At the back of a welding positioner's tailstock, a turning shaft end and a current brush lie open to hands and spatter. We need a hood over them, 300 a year. Sizes in mm, from the shaft's axis and the tailstock's rear face.

The tailstock's rear plate is 15 thick and 300 wide, and ends 130 above the axis. Its side edges have M5 threads at mid-thickness, 140 below and 80 above the axis. The 50 shaft stands out 48. The brush stands out 46 and reaches 138 below the axis; a thick welding cable plugs into it from underneath. The machine's bed ends 140 behind the face, and the hood must not pass it.

A flat plate will be welded over the hood's far end. Fitters lift the hood off to change the brush, with the cable still plugged in.

The cable leaves downward and must stay plugged in, so the hood is open below and lifts straight off. That makes it an upside-down U.

It is one strip of 1.5 mm DC01, laser-cut and bent twice with 12 mm inside radii. The legs are 300 mm apart inside, so they fit flat against the edges of the tailstock's plate. They overlap it by its full 15 mm and take two M5 screws on each side.

The hood reaches 120 mm behind the face: 72 mm past the shaft's end, and 20 short of the bed's end before the end plate is added. The legs go down to 170 mm below the axis, 32 past the brush's plug. The top clears the tailstock by 12 mm. That makes the legs 312 mm long inside and only 300 apart, so on a press brake the first leg would strike the punch before the second bend is square. The strip must be bent on a folding machine whose clamping beam fits inside the U.

The welded end plate makes this thin sheet stiff, and it is painted after welding.

The model, in build123d:

```python
"""Tail guard. The shaft's axis runs along x at y = 0, z = 650; the tailstock's rear face is at x = -1870, and the hood's far end lies toward -x."""

import math
from typing import NamedTuple
from build123d import *

WAYS = {"+X": Vector(1, 0, 0), "-X": Vector(-1, 0, 0), "+Y": Vector(0, 1, 0), "-Y": Vector(0, -1, 0), "+Z": Vector(0, 0, 1), "-Z": Vector(0, 0, -1)}
PITCH = {3: 0.5, 4: 0.7, 5: 0.8, 6: 1, 8: 1.25, 10: 1.5, 12: 1.75, 14: 2, 16: 2, 20: 2.5}  # ISO 261 coarse
CLEARANCE = {3: 3.4, 4: 4.5, 5: 5.5, 6: 6.6, 8: 9, 10: 11, 12: 13.5, 14: 16, 16: 18}  # ISO 273 medium up to M12
CUT = Mode.SUBTRACT


class Bolts(NamedTuple):
    """Screws of one joint. The spots lie on the tapped piece's face; the heads bear `grip` further along `way`."""
    way: str
    spots: list
    d: int
    length: float
    grip: float
    kind: str = "ISO4762"
    through: float = 0  # thickness of the tapped wall, if the thread goes through it

    @property
    def depth(self):
        return self.through or math.ceil(self.length - self.grip + 1.5 * PITCH[self.d])

    def seen_from(self, place):
        """The same screws in the frame of a piece that stands at `place`."""
        return self.moved(place.inverse())

    def moved(self, place):
        turned_way = (place * Pos(WAYS[self.way])).position - place.position
        return self._replace(way=max(WAYS, key=lambda w: WAYS[w].dot(turned_way)), spots=[tuple((place * Pos(s)).position) for s in self.spots])


def facing(way, at=(0, 0, 0)):
    """The place at a point whose z runs along `way`."""
    return Plane(at, x_dir=(0, 1, 0) if "X" in way else (1, 0, 0), z_dir=WAYS[way]).location


def point(axis, at, u, v):
    return {"X": (at, u, v), "Y": (u, at, v), "Z": (u, v, at)}[axis]


def grid(axis, at, us, vs):
    return [point(axis, at, u, v) for u in us for v in vs]


STOCK_HALF = 150
GUARD_T = 1.5
FRAME_X = (-1630, 1364)
TAIL_X, TAIL_DEPTH, TAIL_T, TAIL_TOP = FRAME_X[0] - 110, 100, 15, 780  # TAIL_X: the tailstock's inner face
TAIL_BACK = TAIL_X - TAIL_DEPTH - 2 * TAIL_T
TAIL_GUARD_L = 120
TAIL_GUARD_Z = 480
TAIL_GUARD_SCREWS = [Bolts(way, grid("Y", y, (TAIL_BACK + TAIL_T / 2,), (510, 730)), 5, 10, GUARD_T, "ISO7380") for way, y in (("-Y", -STOCK_HALF), ("+Y", STOCK_HALF))]


def outline(axis, at, corners):
    """A closed wire across an axis, through corners (u, v) or (u, v, radius)."""
    spots, bends, edges = [Vector(point(axis, at, *c[:2])) for c in corners], [], []
    for k, (here, corner) in enumerate(zip(spots, corners)):
        back, on = (spots[k - 1] - here).normalized(), (spots[(k + 1) % len(spots)] - here).normalized()
        r, half = (corner[2] if len(corner) > 2 else 0), math.radians(back.get_angle(on)) / 2
        bends.append([here + back * r / math.tan(half), here + (back + on).normalized() * (r / math.sin(half) - r), here + on * r / math.tan(half)] if r else [here])
    for bend, following in zip(bends, bends[1:] + bends[:1]):
        if len(bend) == 3:
            edges.append(Edge.make_three_point_arc(*bend))
        if (following[0] - bend[-1]).length > 1e-6:
            edges.append(Edge.make_line(bend[-1], following[0]))
    return Wire(edges)


def prism(axis, start, end, corners, mode=Mode.ADD):
    extrude(Face(outline(axis, start, corners)), end - start, dir=WAYS["+" + axis], mode=mode)


def spun(profile):
    """A solid of revolution about z through corners (diameter, z) or (diameter, z, chamfer)."""
    spots, out = [Vector(c[0] / 2, 0, c[1]) for c in profile], []
    for k, (here, corner) in enumerate(zip(spots, profile)):
        out += [here + (spots[j % len(spots)] - here).normalized() * corner[2] for j in (k - 1, k + 1)] if len(corner) > 2 and corner[2] else [here]
    return Solid.revolve(Face(Wire.make_polygon(out)), 360, Axis.Z)


def sunk(way, spots, profile):
    tool = spun(profile)
    add([tool.moved(facing(way, s)) for s in spots], mode=CUT)


def cleared(*groups, head=0, rise=0):
    """Clearance holes; head and rise give a counterbore over the seat."""
    for b in groups:
        d = CLEARANCE[b.d]
        top = [(d, b.grip), (head, b.grip), (head, b.grip + rise), (0, b.grip + rise)] if head else [(d, b.grip), (0, b.grip)]
        if b.kind == "ISO10642":
            top = [(d, b.grip - (2.3 * b.d - d) / 2), (2.3 * b.d, b.grip), (0, b.grip)]
        sunk(b.way, b.spots, [(0, 0), (d, 0), *top])


def folded(axis, start, end, path, t, r):
    """Bent sheet: path is one face of it, seen along the axis; the metal lies to the path's left."""
    spots, one, other = [Vector(*p) for p in path], [], []
    for k, here in enumerate(spots):
        a = (here - spots[k - 1]).normalized() if k else (spots[1] - here).normalized()
        b = (spots[k + 1] - here).normalized() if k < len(spots) - 1 else a
        left, turn = here + Vector(-a.Y - b.Y, a.X + b.X) * t / (1 + a.dot(b)), a.cross(b).Z
        one.append((here.X, here.Y, (abs(turn) > 1e-6) * (r + t * (turn > 0))))
        other.append((left.X, left.Y, (abs(turn) > 1e-6) * (r + t * (turn < 0))))
    prism(axis, start, end, one + other[::-1])


def tail_guard_path(grow=0):
    half, top = STOCK_HALF + grow, TAIL_TOP + 12 + grow
    return [(-half, TAIL_GUARD_Z, 0), (-half, top, 12 + grow), (half, top, 12 + grow), (half, TAIL_GUARD_Z, 0)]


with BuildPart() as guard:
    folded("X", TAIL_BACK - TAIL_GUARD_L, TAIL_BACK + TAIL_T, [c[:2] for c in tail_guard_path()], GUARD_T, 12)
    cleared(*TAIL_GUARD_SCREWS)

result = guard.part
```
